- The middle one of three nested shafts in a robot's forearm. It turns a bevel gear at the wrist from a pulley at the elbow.
- It runs inside a 34 mm bore and over a 21 mm shaft, both of which turn independently.
- From its front end: gear hub, 29.97 mm bore, at 0 to 16.5 mm, with two opposed M4 radial threads at 8 mm; ball bearing, 30 mm bore, at 17 to 24 mm.
- Toward the rear: clamping bush, 30 mm bore, at 1,047 to 1,071 mm; a second such bearing at 1,072 to 1,079 mm.
- 60 a year; lightly greased.
- Torque 18 N m rated and 28 N m peak, reversing. Twist no more than 0.35° at rated torque, and the gear must never slip.

Only 6.5 mm of radius lies between the inner shaft and the outer bore, and both need clearance. A tube of 31 × 2.5 mm leaves 1.5 mm outside and 2.5 mm inside.

At that size the material settles the stiffness. Steel gives 80,000 × 45,800 / 1,079 = 3,400 N m/rad, or 0.30° at 18 N m. Aluminium would twist about three times as far and miss the limit, so it is C45.

Precision tube is not stocked at 31 mm, so tube of 32 × 3 mm, which has the same bore, is sawn to 1,079 mm. As drawn it may bow by 1.5 mm per metre, which would use up the gap outside. It is therefore straightened to 0.3 mm over its length, and then centreless ground to 31 mm. The ends are ground further, to 30.01 mm, over 24 mm at the front and 33 mm at the rear, and the step at 24 mm stops the front bearing. Both ends have a 0.5 mm chamfer outside, as gear and bearings are pressed on over them and would catch on a sharp edge and shave the journals. The step itself stays sharp: it is only 0.5 mm high, and the bearing needs all of it. Peak torque gives 12 MPa in the journals' 2 mm wall.

Two 4 mm holes, 8 mm from the front, let the gear's set screws enter the wall as pins. They back up the gear's press fit, whose 0.04 mm of interference gives 28 MPa and, with a friction of 0.1, holds about 63 N m over the 16 mm behind the chamfer.

The clamping bush must not be tightened fully. Such bushes then press with 100 MPa or more, which puts 800 MPa into the 2 mm wall and crushes it. Its screws get only the share of their full torque that gives 20 MPa by the maker's table: the wall then carries 160 MPa, and the bush still holds over 60 N m.

The part in FreeCAD (millimetres):

```python
"""Bend tube. Its front end lies at z = 46, as z = 0 is the wrist's centre; z runs to the rear."""

import FreeCAD as App
import Part
from FreeCAD import Vector

FOREARM = 1160
LEAD_IN = 0.5
GRIP = 0.01
B6806 = dict(d=30)
BEND_TUBE = dict(d=31, wall=2.5, start=46, end=FOREARM - 35, ground=(24, 33), journal=B6806["d"])
BIG_MITRE = dict(screw_at=54)


def drive_tube(t):
    """A steel tube with a ground journal at each end."""
    bore = t["d"] / 2 - t["wall"]
    journal = (t["journal"] + GRIP) / 2
    front = t["start"] + t["ground"][0]
    rear = t["end"] - t["ground"][1]
    points = [
        Vector(bore, 0, t["start"]),
        Vector(journal, 0, t["start"]),
        Vector(journal, 0, front),
        Vector(t["d"] / 2, 0, front),
        Vector(t["d"] / 2, 0, rear),
        Vector(journal, 0, rear),
        Vector(journal, 0, t["end"]),
        Vector(bore, 0, t["end"]),
    ]
    section = Part.Face(Part.makePolygon(points + points[:1]))
    return section.revolve(Vector(0, 0, 0), Vector(0, 0, 1), 360)


tube = drive_tube(BEND_TUBE)  # the clamping bush may press on the rear journal with 20 MPa, no more

# a lead-in at both ends; the step stays sharp, as the front bearing needs all of it
end_edges = [
    e for e in tube.Edges
    if isinstance(e.Curve, Part.Circle)
    and e.Curve.Radius > BEND_TUBE["d"] / 2 - BEND_TUBE["wall"] / 2
    and min(abs(e.CenterOfMass.z - BEND_TUBE[end]) for end in ("start", "end")) < 0.001
]
tube = tube.makeChamfer(LEAD_IN, end_edges)

# one drill across the tube makes both gear screw holes
screw_holes = Part.makeCylinder(
    4 / 2, BEND_TUBE["d"], Vector(-BEND_TUBE["d"] / 2, 0, BIG_MITRE["screw_at"]), Vector(1, 0, 0)
)

result = tube.cut(screw_holes)
Part.show(result)
```
